When a drive tray is unlatched, its handle should jump out so that a finger can get behind it. The handle is 50 mm long and turns by 54 degrees on a 2 mm pin.

Your part sits round that pin, in a channel of the handle 4.4 mm wide. With the handle shut, the channel's floor is 2.8 mm ahead of the pin's axis and runs up along the handle for 41 mm. The fixed wall of the housing is 3.5 mm behind the axis and runs up beside it. Use these two faces; nothing can be hooked or drilled. Shutting the handle must add little to the hand's force. Indoor air, 300,000 a year.

Two plain faces and a pin suit a torsion spring with straight legs: one lies on the housing's wall, the other on the channel's floor. Each is 8 mm long and leans out so that its tip touches.

The wire is 0.6 mm stainless 301, formed on a wire bender. The coil has a mean radius of 2.1 mm, so it reaches 2.4 mm from the axis and clears the nearer face by 0.4. It has about 5.3 turns with the handle open and is 4.1 mm long, within the 4.4 mm channel.

Shutting winds it by 54 degrees. At about 16 N·mm per radian that adds 15 N·mm, or 0.3 N at the handle's tip, which the hand hardly feels. The added stress is 15 / 0.0212 = 710 MPa, well within hard spring wire. The bore shrinks to about 3.5 mm and stays clear of the pin.

CAD program (FreeCAD, mm):

```python
"""Lever spring, the spring of the handle, drawn as it lies with the handle open.

The pin's axis is Z, with the origin at the coil's middle. The housing's leg points to -Y, which is up but for that leg's lean.
FLOOR_Y and HINGE[0] are depths behind the housing's front; PLATE_Y counts from the pin's axis.
"""

import FreeCAD as App
import Part
from FreeCAD import Vector
from math import asin, atan2, cos, degrees, hypot, radians, sin

FLOOR_Y = 8.5
HINGE, OPEN = (5, 5.2), 54
PLATE_Y = -2.8
WIRE, COIL_R, COIL_PITCH, COILS = 0.6, 2.1, 0.65, 5
SPRING_LEG = 8  # one leg lies in the handle's channel, one on the housing's wall


def turned(point, angle):
    c, s = cos(radians(angle)), sin(radians(angle))
    return point[0] * c - point[1] * s, point[0] * s + point[1] * c


def splay(reach):
    """How far a torsion leg leans out for its tip to touch a wall that far from the pin."""
    return degrees(asin((reach - WIRE / 2) / hypot(COIL_R, SPRING_LEG)) - atan2(COIL_R, SPRING_LEG))


LEAN = splay(FLOOR_Y - HINGE[0])
WOUND = 360 * COILS + 180 - LEAN - splay(-PLATE_Y) - OPEN
COIL_L = COIL_PITCH * WOUND / 360
SPRING_TIPS = [
    Vector(COIL_R, -SPRING_LEG, -COIL_L / 2),
    Vector(*turned((COIL_R, SPRING_LEG), WOUND), COIL_L / 2),
]

coil = Part.makeHelix(COIL_PITCH, COIL_L, COIL_R)
coil.translate(Vector(0, 0, -COIL_L / 2))
roots = [Vector(COIL_R, 0, -COIL_L / 2), Vector(*turned((COIL_R, 0), WOUND), COIL_L / 2)]

edge = coil.Edges[0]
profile = Part.Wire([Part.Circle(roots[0], edge.tangentAt(edge.FirstParameter), WIRE / 2).toShape()])
spring = Part.Wire(coil.Edges).makePipeShell([profile], True, True)

faces = sorted(spring.Faces, key=lambda face: face.CenterOfMass.z)
ends = [faces[0], faces[-1]]
for end, root, tip in zip(ends, roots, SPRING_TIPS):
    leg = end.extrude(tip - root)
    spring = spring.fuse(leg)

result = spring
Part.show(result)
```
